This cover closes a camera drone's belly round its downward sensors. It carries no flight load.

Coordinates: x from the centre plane, y toward the tail, z up.

- It meets the frame at z 49. A chin cover laps over its front edge, near y -20. Screws of 1.7 mm enter frame posts that end at z 39.5, at (±22, 29.5) and (±22, 68.5).
- Cameras with 10 mm barrels end at z 29.5, at y -2.5 and 58.5 on the centre line. Their glass must not touch the ground.
- Also on the centre line: a lamp lens 11.5 mm across at y 17.5, and an oblong window, 18.5 x 11 mm, at y 37.5.
- Cooling fins reach down to z 33.3. A blower sends air aft along them, and it must get out.
- A soft flap closes a 21 x 15 mm port in the sloping tail face.
- The battery, 46.8 mm wide with its underside at z 48.5, slides in and out over the cover's tail edge.
- Two rubber pads, 5 x 20.3 x 1.5 mm, lie at (±15, 63.75) with their lower faces at z 26.
- 300,000 a year.

I make it a tub of PC-ABS, 1.4 mm thick, with its belly at z 30.5. That clears the fins' lowest edge by 1.4 mm inside the wall. The mould's cavity draws downward, and one slide on each side forms the vents.

The camera barrels would stand 1 mm below a flat belly. Raised rims go down to z 29.1, so the barrels end 0.4 mm inside them. Each camera's hole widens outward to keep its view. The lens and the window drop into recesses with ledges behind them.

Air leaves through three slanted vents in each flank, 5 x 4.6 mm, and two tail openings of 6.3 x 9.4 mm beside the port. Above the port the tail edge is cut down to z 48.2 over a width of 47.4 mm, so the battery passes with 0.3 mm below it and on each side.

The screws sit in wells that reach up to the posts, so their heads stay inside. Two hollow skids carry the rubber pads, each in a recess 0.5 mm deep that locates it for bonding.

The model, in FreeCAD:

```python
"""Belly cover."""

import math
import FreeCAD as App
import Part
from FreeCAD import Vector

WALL, DRAFT, GAP = 1.2, 1, 0.1
CLEAR_D = 2
HEAD_ROOM = 3.7
TUB = [(-85.3, 19.5, 14, 88.5, 12, 11, 43, 7, 40), (-82, 27.6, 20, 88, 18, 17, 43, 11, 40), (-76, 33.4, 23, 87, 22, 21, 43, 14, 40), (-64, 35.3, 25.6, 85, 24.8, 24, 43, 16, 40),
       (-45, 36.8, 26.6, 77, 25.6, 25, 44, 17, 40.5), (-22, 37.3, 28, 75.5, 27.3, 26.5, 41, 17, 32), (-4, 36.5, 28.5, 76, 27.8, 27, 41, 17.5, 30.5), (15, 34.8, 28.5, 77, 27.7, 26.8, 41, 17.5, 30.5),
       (41, 32.1, 28.3, 78, 27.4, 26.4, 40, 18, 30.5), (52, 31.8, 28.3, 78, 27.2, 26.2, 39, 20, 30.5), (65, 34, 28.3, 78, 27, 26, 38, 20.5, 30.5), (76, 34.4, 28, 79, 26.6, 25.4, 37, 20.5, 30.5),
       (82, 29, 26.6, 80, 26, 24, 40, 19, 34), (89.5, 26.4, 25.4, 80, 24.9, 21, 47, 15, 45.5)]
SEAM_Z, SEAM_KINK_Y, SEAM_RISE = 87.3, -56, 8  # the hull's upper seam, well above this cover, climbs toward the nose
BELLY_SEAM_Z = 49
BELLY_Z = 30.5
FLOOR_HI = 48.2
COVER_POST_Z = 39.5
BELLY_SCREWS, DOWN_EYES_Y, LAMP_Y, RANGE_Y = [(22, 29.5), (22, 68.5)], (-2.5, 58.5), 17.5, 37.5
RANGE_W, RANGE_L, LAMP_D = 18.5, 11, 11.5
PAD = (15, 53, 74.5, 5)
VENTS_Y, VENT_Z, VENT_L, VENT_H = (38.5, 47, 55.5), 43.8, 5, 4.6
FLAP, TAIL_FACE = (21, 15), (85.5, 38.8, 54)  # the flap's size; y, z and slope of the face it lies in


def sin(degrees):
    return math.sin(math.radians(degrees))


def tan(degrees):
    return math.tan(math.radians(degrees))


def box(x0, x1, y0, y1, z0, z1):
    return Part.makeBox(x1 - x0, y1 - y0, z1 - z0, Vector(x0, y0, z0))


def layer(z0, z1, reach=300):
    return box(-reach, reach, -reach, reach, z0, z1)


def peg(x, y, z0, z1, d, taper=0):
    """A round pin, d across at z0, that narrows toward z1."""
    base, axis, h = Vector(x, y, z0), Vector(0, 0, math.copysign(1, z1 - z0)), abs(z1 - z0)
    return Part.makeCone(d / 2, d / 2 - h * tan(taper), h, base, axis) if taper else Part.makeCylinder(d / 2, h, base, axis)


def mitres(points, closed=True):
    """For each corner of a polygon, the step that moves both its sides inward by 1."""
    turn = math.copysign(1, sum(a.x * b.y - b.x * a.y for a, b in zip(points, points[1:] + points[:1])))
    inward = [Vector(a.y - b.y, b.x - a.x, 0).normalize() * turn for a, b in zip(points, points[1:] + points[:1])]
    pairs = list(zip(inward[-1:] + inward, inward))
    if not closed:
        pairs[0], pairs[-1] = (inward[0],) * 2, (inward[-2],) * 2
    return [(a + b) * (1 / (1 + a.dot(b))) for a, b in pairs]


def outline(corners, z=0, inset=0):
    """A closed wire through corners (x, y, radius), moved inward by inset."""
    points = [Vector(c[0], c[1], z) for c in corners]
    points = [p + step * inset for p, step in zip(points, mitres(points))]
    steps = mitres(points)
    ends = []
    for c, step, before, p, after in zip(corners, steps, points[-1:] + points, points, points[1:] + points[:1]):
        u, v = (before - p).normalize(), (after - p).normalize()
        half, middle = math.degrees(u.getAngle(v)) / 2, (u + v).normalize()
        r = max(c[2] - inset * math.copysign(1, middle.dot(step)), 0.3) if len(c) > 2 and c[2] else 0
        r = min(r, 0.49 * tan(half) * min((before - p).Length, (after - p).Length))
        ends.append((p + u * (r / tan(half)), p + middle * (r / sin(half) - r), p + v * (r / tan(half)), r))
    edges = []
    for (a, m, b, r), following in zip(ends, ends[1:] + ends[:1]):
        if r:
            edges.append(Part.Arc(a, m, b).toShape())
        edges.append(Part.LineSegment(b, following[0]).toShape())
    return Part.Wire(edges)


def prism(corners, z0, z1, taper=0, inset=0):
    """The outline at z0 drawn to z1, narrowing by the draft angle taper."""
    if not taper:
        return Part.Face(outline(corners, z0, inset)).extrude(Vector(0, 0, z1 - z0))
    return Part.makeLoft([outline(corners, z0, inset), outline(corners, z1, inset + abs(z1 - z0) * tan(taper))], True, True)


def oblong(x0, x1, y0, y1, r=0):
    return [(x0, y0, r), (x1, y0, r), (x1, y1, r), (x0, y1, r)]


def centred(x, y, w, h, r=0):
    return oblong(x - w / 2, x + w / 2, y - h / 2, y + h / 2, r)


def whole(half):
    """The corners of one side, and those of the other in reverse."""
    return [*half, *[(-c[0], *c[1:]) for c in half[::-1] if c[0]]]


def pairs(places):
    return [(side * x, y) for x, y in places for side in (1, -1)]


def placed(placement, shape):
    return shape.transformed(placement.toMatrix())


def even(rows, count):
    """Rows at even steps, on curves that pass through the given ones without overshooting."""
    steps = [math.hypot(b[0] - a[0], max(abs(v - u) for u, v in zip(a[1:], b[1:]))) for a, b in zip(rows, rows[1:])]
    rates = [[(v - u) / h for u, v in zip(a, b)] for a, b, h in zip(rows, rows[1:], steps)]
    slopes = [rates[0], *([2 * p * q / (p + q) if p * q > 0 else 0 for p, q in zip(a, b)] for a, b in zip(rates, rates[1:])), rates[-1]]
    out = []
    for i in range(count):
        s, k = i * sum(steps) / (count - 1), 0
        while k < len(steps) - 1 and s > steps[k]:
            s, k = s - steps[k], k + 1
        t, h = s / steps[k], steps[k]
        out.append([(1 + 2 * t) * (1 - t) ** 2 * a + t * (1 - t) ** 2 * h * p + t * t * (3 - 2 * t) * b + t * t * (t - 1) * h * q for a, b, p, q in zip(rows[k], rows[k + 1], slopes[k], slopes[k + 1])])
    return out


def flowing(points, blends):
    """One smooth curve inside a polygon from its first corner to its last; a corner is blended over so many mm, or fully if None."""
    poles = [points[0]]
    for before, p, after, blend in zip(points, points[1:], points[2:], blends[1:]):
        near = [p + (q - p) * min(2 * blend / (q - p).Length, 0.46) for q in (before, after)] if blend else []
        poles += near[:1] + [p] + near[1:]
    poles.append(points[-1])
    curve = Part.BSplineCurve()
    curve.buildFromPolesMultsKnots(poles, [3] + [1] * (len(poles) - 3) + [3], [float(k) for k in range(len(poles) - 1)], False, 2)
    return curve.toShape()


def skin(rows, section, count, wall=0.0):
    """A smooth solid through rows along y. section(row) gives corners (x, z, blend).
    wall moves the skin inward."""
    rows = even(rows, count)
    corners = [section(*row) for row in rows]
    points = [[Vector(c[0], c[1], 0) for c in ring] for ring in corners]
    wires = []
    for k, row in enumerate(rows):
        a, b = max(k - 1, 0), min(k + 1, count - 1)
        steps = mitres(points[k], False)
        slopes = [-(q - p).dot(step) / step.Length / (rows[b][0] - rows[a][0]) for p, q, step in zip(points[a], points[b], steps)]
        mean = sum(slopes) / len(slopes)
        shift = wall * mean / math.hypot(1, mean)
        if k in (0, count - 1):
            shift = wall if k == 0 else -wall
        moved = [p + step * (wall * math.hypot(1, m) - m * shift) for p, step, m in zip(points[k], steps, slopes)]
        moved = [Vector(p.x, row[0] + shift, p.y) for p in moved]
        blends = [c[2] and max(c[2] - 0.3 * wall, 0.3) for c in corners[k]]
        wires.append(Part.Wire([flowing(moved, blends), Part.LineSegment(moved[-1], moved[0]).toShape()]))
    return Part.makeLoft(wires, True, False, False, 8)


X_AXIS = Vector(1, 0, 0)
ALONG_X = App.Placement(Vector(0, 0, 0), App.Rotation(Vector(1, 1, 1), 120))  # x to y, y to z, z to x
TAIL = App.Placement(Vector(0, *TAIL_FACE[:2]), App.Rotation(X_AXIS, TAIL_FACE[2]))


def seam_z(y):
    return SEAM_Z + max(SEAM_KINK_Y - y, 0) * tan(SEAM_RISE)


def tub(wall=0.0):
    def section(y, w, xk, zk, xs, xl, zl, xb, zb):
        return whole([(w + 0.8, seam_z(y) + 8, None), (w - 0.2, seam_z(y) - 1.5, 0.6), (xk, zk, 3), (xs, BELLY_SEAM_Z + 3, None), (xl, zl, 2), (xb, zb, 2)])
    return skin(TUB, section, 24, wall)


def screw_well(x, y, top, low=20):
    """A sunk screw seat in a cover: the boss, and what is cut from it."""
    return peg(x, y, top, low, HEAD_ROOM + 1.9, -DRAFT), peg(x, y, top - WALL, low, HEAD_ROOM, -DRAFT).fuse(peg(x, y, top + 1, top - 2, CLEAR_D))


def vents():
    slot = lambda y: [(y - VENT_L / 2 - 1, VENT_Z + VENT_H / 2, 0.9), (y + VENT_L / 2 - 1, VENT_Z + VENT_H / 2, 0.9), (y + VENT_L / 2 + 1, VENT_Z - VENT_H / 2, 0.9), (y - VENT_L / 2 + 1, VENT_Z - VENT_H / 2, 0.9)]
    return [placed(ALONG_X, prism(slot(y), side * 24.9, side * 32, -DRAFT)) for y in VENTS_Y for side in (1, -1)]


def flap_plan():
    return placed(TAIL, prism(centred(0, 0, *FLAP, 2), -4, 4))


def outlets():
    return [placed(TAIL, prism(oblong(x0, x1, -6.7, 2.7, 1), -3, 6)) for x0, x1 in ((12.1, 18.4), (-18.4, -12.1))]


FLUTES = [(12, -8, 49), (8.2, 4.5, 11.5), (8.2, 23, 30.5), (8.2, 44.5, 52), (8.2, 65, 75), (4.1, 5.5, 10), (4.1, 25, 29.5), (4.1, 45.5, 50.5), (4.1, 66.5, 75), (0, 25.8, 29.5), (0, 45.5, 49.5), (0, 67.5, 75)]
NOSE_FLUTES = [(8.2, -16, -8), (4.1, -16, -10.5), (0, -16, -11.4)]


def flutes():
    groove = lambda x, y0, y1: prism(oblong(x - 1.2, x + 1.2, y0, y1), -0.4, 0.5, 42)
    level = App.Placement(Vector(0, 0, BELLY_Z), App.Rotation())
    ramp = App.Placement(Vector(0, -4, BELLY_Z - 0.25), App.Rotation(X_AXIS, -4)) * App.Placement(Vector(0, 4, 0), App.Rotation())  # the belly climbs toward the chin
    return [placed(place, groove(side * x, y0, y1)) for place, runs in ((level, FLUTES), (ramp, NOSE_FLUTES)) for x, y0, y1 in runs for side in ((1, -1) if x else (1,))]


def pad_plan():
    return oblong(-PAD[3] / 2, PAD[3] / 2, (PAD[1] - PAD[2]) / 2 + 0.6, (PAD[2] - PAD[1]) / 2 - 0.6, 1)


PADS_AT = [Vector(x, y, BELLY_Z - 3) for x, y in pairs([(PAD[0], (PAD[1] + PAD[2]) / 2)])]

belly = tub().common(layer(20, BELLY_SEAM_Z))
belly = belly.cut(prism(whole([(16.5, -20, 5), (21.5, -14.5, 2), (40, -14.5), (40, -100)]), 20, 60, -DRAFT))  # under the chin cover
# Flutes between the sensors, raised rims round them, and two skids.
belly = belly.cut(flutes())
belly = belly.fuse([peg(0, y, BELLY_Z + 0.8, BELLY_Z - 1.4, d, 35) for y, d in [*[(y, 17) for y in DOWN_EYES_Y], (LAMP_Y, 16)]])
belly = belly.fuse(prism(centred(0, RANGE_Y, RANGE_W + 4, RANGE_L + 4, RANGE_L / 2 + 2), BELLY_Z + 0.8, BELLY_Z - 0.8, 35))
belly = belly.fuse([prism(pad_plan(), -0.5, 3.8, -12, -0.9).translated(at) for at in PADS_AT])
wells = [screw_well(x, y, COVER_POST_Z) for x, y in pairs(BELLY_SCREWS)]
belly = belly.cut(tub(1.4).cut([boss for boss, _ in wells]))
belly = belly.cut([shape.translated(at) for at in PADS_AT for shape in (prism(pad_plan(), WALL, 5, -10, 0.3), prism(pad_plan(), 0, -2, inset=-GAP))])
belly = belly.cut([hole for _, hole in wells] + vents())
belly = belly.cut([peg(0, y, 34, 26, 10.4, -3) for y in DOWN_EYES_Y] + [peg(0, LAMP_Y, 35, 26, LAMP_D - 2), peg(0, LAMP_Y, BELLY_Z, 26, LAMP_D + 2 * GAP)])
window = centred(0, RANGE_Y, RANGE_W, RANGE_L, RANGE_L / 2)
belly = belly.cut([prism(window, 35, 26, inset=1), prism(window, BELLY_Z + 0.4, 26, inset=-GAP)])
belly = belly.cut([flap_plan(), *outlets(), box(-23.7, 23.7, 84, 95, FLOOR_HI, 55)])

result = belly.removeSplitter()
Part.show(result)
```
